- Carries a 2.7 kg control transformer on a cabinet's back plate. Datum: centre of the core's underside, x along the sheets, y through the stack.
- Above: a steel core, 94.25 mm in x and 40 mm in y, to be welded on across its sheets at both x ends.
- Below: a flat back plate with tapped holes for M4 or No. 10 (4.83 mm) screws, 79.5 mm apart in x and 72 to 78 mm in y.
- An M4 press-in earth stud needs a 4 mm hole. Its 9 mm washer must clear the core and the 9.5 mm heads of the mounting screws.
- Room: 125 x 125 mm.
- Dry cabinet air at up to 40 °C.
- 20,000 a year.

A flat plate does the whole job, so it is blanked from 1.52 mm DC01 with no bends, then varnished with the earth face masked.

It measures 95.25 x 88.5 mm. Under the core it narrows to 89.5 mm, so the core overhangs by 2.4 mm at each end and a weld bead has a corner to lie in.

The outer slots are 5.2 x 9 mm, long in y, on 79.6 x 75.4 mm centres. A No. 10 screw can move 2.1 mm either way, which covers spacings from 71.2 to 79.6 mm. Four more slots stand on 64.4 mm centres, and an opening of 48.5 x 4.5 mm lies between the left and right slots, at front and rear.

The earth hole is at (41, 26). Its washer clears the core by 1.5 mm, and the mounting screw beside it is at least 10 mm away, enough for both heads.

CAD program (FreeCAD, mm):

```python
"""Base. z = 0 is the plate's underside; the brief's datum, the core's underside, is at z = PLATE_T."""

import FreeCAD as App
import Part
from FreeCAD import Vector

LEG = 31.75
CORE_W = 3 * LEG
PLATE_T, BASE_D, BASE_R = 1.52, 88.5, 1
WAIST_W, WAIST_D, WAIST_RAMP = 89.5, 41.5, 4.5
SLOT_W, SLOT_L, SLOT_XS, SLOT_Y = 5.2, 9, (32.2, 39.8), 37.7
VENT_L, VENT_W = 48.5, 4.5
EARTH_AT = (41, 26)
STUD_D = 4


def both(xs):
    return [side * x for x in xs for side in (-1, 1)]


def base_corners():
    """The waist leaves room for a fillet weld under each side of the core."""
    quarter = [(WAIST_W / 2, WAIST_D / 2), (CORE_W / 2, WAIST_D / 2 + WAIST_RAMP), (CORE_W / 2, BASE_D / 2)]
    half = quarter + [(-x, y) for x, y in quarter[::-1]]
    return half + [(-x, -y) for x, y in half]


def slot(length, width):
    """A round-ended slot along x, centred on the origin, as deep as the plate."""
    r = width / 2
    x = length / 2 - r
    outline = Part.Wire([
        Part.makeLine(Vector(-x, -r, 0), Vector(x, -r, 0)),
        Part.Arc(Vector(x, -r, 0), Vector(x + r, 0, 0), Vector(x, r, 0)).toShape(),
        Part.makeLine(Vector(x, r, 0), Vector(-x, r, 0)),
        Part.Arc(Vector(-x, r, 0), Vector(-x - r, 0, 0), Vector(-x, -r, 0)).toShape(),
    ])
    return Part.Face(outline).extrude(Vector(0, 0, PLATE_T))


corners = [Vector(x, y, 0) for x, y in base_corners()]
plate = Part.Face(Part.makePolygon(corners + corners[:1])).extrude(Vector(0, 0, PLATE_T))
plate = plate.makeFillet(BASE_R, [e for e in plate.Edges if e.BoundBox.ZLength > PLATE_T / 2])

fixing_slot = slot(SLOT_L, SLOT_W)
fixing_slot.rotate(Vector(0, 0, 0), Vector(0, 0, 1), 90)
vent = slot(VENT_L, VENT_W)

cuts = [fixing_slot.translated(Vector(x, y, 0)) for x in both(SLOT_XS) for y in both([SLOT_Y])]
cuts += [vent.translated(Vector(0, y, 0)) for y in both([SLOT_Y])]
cuts.append(Part.makeCylinder(STUD_D / 2, PLATE_T, Vector(*EARTH_AT, 0)))

result = plate.cut(cuts)
Part.show(result)
```
